An 8 kg control cabinet stands low inside a press bench, on a single frame rail. It needs a support; two a year.

Take x inward from the rail's outer face and y back from the cabinet's front wall. The rail is 40 mm wide, with a slot for M6 nuts along x = 20. The cabinet covers x = 0 to 152 and y = 0 to 356. In its floor are holes for M6 screws at x = 20 and 120, y = 38 and 318. The inner pair has nothing below to screw into.

The support should be fixed to the rail before the cabinet arrives, and stay fixed when the cabinet is removed. An earth lead on the rail needs the space beyond y = 590. The bench is wheeled about, so expect some shaking.

A flat plate does this without a bend: 140 × 556 × 6 mm in 5052-H32, laser-cut, then drilled and tapped.

It reaches 100 mm inward from the rail, far enough to catch the cabinet's inner screws. Those go into M6 threads in the plate, and 6 mm of thickness gives them six turns. The outer pair passes through the plate into the rail's slot nuts, so it clamps cabinet, plate and rail together.

The plate runs 200 mm on behind the cabinet. Two more screws there, at y = 396 and 526 mm, hold it to the rail by itself and can be reached with the cabinet in place.

The cabinet's weight acts 36 mm inside the rail's edge: 78 N × 36 mm = 2.8 N m. Over 356 mm of plate that is about 1.3 MPa, so the threads set the thickness, not the load.

The model, in build123d:

```python
"""Shelf, with its underside on z = 0.

x runs outward from the bench's centre line and y back from its front edge:
the rail's outer face is x = 485, and the cabinet's front wall is y = 44.
"""

from collections import namedtuple
from functools import cache
from build123d import *

CLEAR = {3: 3.4, 4: 4.5, 5: 5.5, 6: 6.6, 8: 9}
SIDES = (-1, 1)
PROFILE = 40
HALF = PROFILE / 2
CASTOR_H, CASTOR_PLATE_T = 70, 10
LEG_FOOT = CASTOR_H + CASTOR_PLATE_T
SIDE_RAIL_Z = LEG_FOOT + HALF
LEG_X = 465
SHEET_R = 3
SHELF, SHELF_T = (345, LEG_X + HALF, 44, 600), 6
CABINET_S = 356
CABINET_D = 152
CABINET_AT = (LEG_X + HALF - CABINET_D, SHELF[2] + CABINET_S / 2, SIDE_RAIL_Z + HALF + SHELF_T + CABINET_S / 2)
CABINET_BOLT_Y, CABINET_BOLT_X = [CABINET_AT[1] + s * 140 for s in SIDES], 365
SHELF_SCREWS = [(LEG_X, y) for y in (440, 570)]


def face_up(points, z):
    return [Pos(x, y, z) for x, y in points]


def drilled(places, d, depth=None):
    with Locations(*places):
        Hole(d / 2, depth)


def slab(sides, thick, r=0):
    """A plate on z = 0 between (x0, x1, y0, y1)."""
    x0, x1, y0, y1 = sides
    with BuildSketch() as outline:
        with Locations(((x0 + x1) / 2, (y0 + y1) / 2)):
            RectangleRounded(x1 - x0, y1 - y0, r) if r else Rectangle(x1 - x0, y1 - y0)
    extrude(outline.sketch, amount=thick)


Sheet = namedtuple("Sheet", "outline thick holes taps")  # holes: (diameter, places); taps: (thread, places)
SHELF_PLATE = Sheet(SHELF, SHELF_T, [(CLEAR[6], SHELF_SCREWS + [(LEG_X, y) for y in CABINET_BOLT_Y])],
                    [(6, [(CABINET_BOLT_X, y) for y in CABINET_BOLT_Y])])


def sheet_piece(sheet):
    with BuildPart() as plate:
        slab(sheet.outline, sheet.thick, SHEET_R)
        for d, places in sheet.holes + sheet.taps:
            drilled(face_up(places, sheet.thick), d)
    return plate.part


@cache
def make_shelf():
    return sheet_piece(SHELF_PLATE)


result = make_shelf()
```
